- Axle for an idler wheel that tensions the belt in a robot's arm. Each arm has two: 600 a year.
- Heights count from the link's floor. There stands a post, 6.96 mm across and 7 high, with an M3 thread from its top.
- The wheel's bearing sleeve is 12 mm inside, 14 outside and 19 long, and stands on the floor. The wheel turns round it and ends 0.4 mm below the sleeve's top.
- The wheel's axis must shift by at least 1 mm to either side, across the belt. This is set and locked from above with the belt on.
- The wheel's flanges are 22 mm across, in a pocket of 25 round the post. A lid closes the link at 24.
- At worst the belt carries 1,140 N and bends by 22° over the wheel: 2 x 1,140 x sin 11° = 435 N sideways.
- Closed belt room, 15 to 35 °C, checked yearly.

Turning an off-centre axle about the post shifts the wheel without slots or a slide. The throw is 1.25 mm. The wheel's flange then sweeps 11 + 1.25 = 12.25 mm from the post, inside the pocket's 12.5.

The shank is 11.98 mm for the sleeve's 12 mm bore. It ends 0.2 mm above the floor, so the head presses on the sleeve and one M3 countersunk screw locks everything. The belt can try to turn the axle with 435 x 1.25 = 0.54 N m.

The head is 15 mm across and 2.2 high. It covers the sleeve and clears the wheel by 0.4. Two flats, 13 mm apart, take a spanner from above.

Below, a 7 mm socket, 7.3 deep, fits over the post. On its thin side only 1.24 mm of wall remains, so I use stainless steel rather than aluminium. The axle is turned from bar; flats, socket and screw hole are milled afterwards.

The model, in CadQuery:

```python
"""Inner eccentric."""

import cadquery as cq

CLEAR = {3: 3.4}
FLAT_HEAD = 2.24  # head of an ISO 10642 screw, in thread diameters
EDGE = 0.3  # broken edge and lead-in of turned pieces
INNER_BELT_W = 16
bore, sleeve, length, throw, flats = 12, 14, INNER_BELT_W + 3, 1.25, 13
ECCENTRIC_HEAD, IDLER_POST_D, IDLER_POST_H = 2.2, 7, 7

top = length + ECCENTRIC_HEAD
head = (
    cq.Workplane("XY", origin=(0, 0, length))
    .circle((sleeve + 1) / 2)
    .extrude(ECCENTRIC_HEAD)
    .edges("%CIRCLE")
    .chamfer(EDGE)
)
post_hole = (
    cq.Workplane("XY", origin=(throw, 0, 0))
    .circle(IDLER_POST_D / 2)
    .extrude(IDLER_POST_H + 0.5)
)
axle = (
    cq.Workplane("XY", origin=(0, 0, 0.2))
    .circle((bore - 0.02) / 2)
    .extrude(length - 0.2)
    .faces("<Z")
    .edges()
    .chamfer(EDGE)
    .union(head)
    .intersect(cq.Workplane("XY").box(20, flats, top, centered=(True, True, False)))
    .faces(">Z")
    .workplane(origin=(throw, 0, top))
    .cskHole(CLEAR[3], FLAT_HEAD * 3, 90)
    .cut(post_hole)
)

result = axle
```
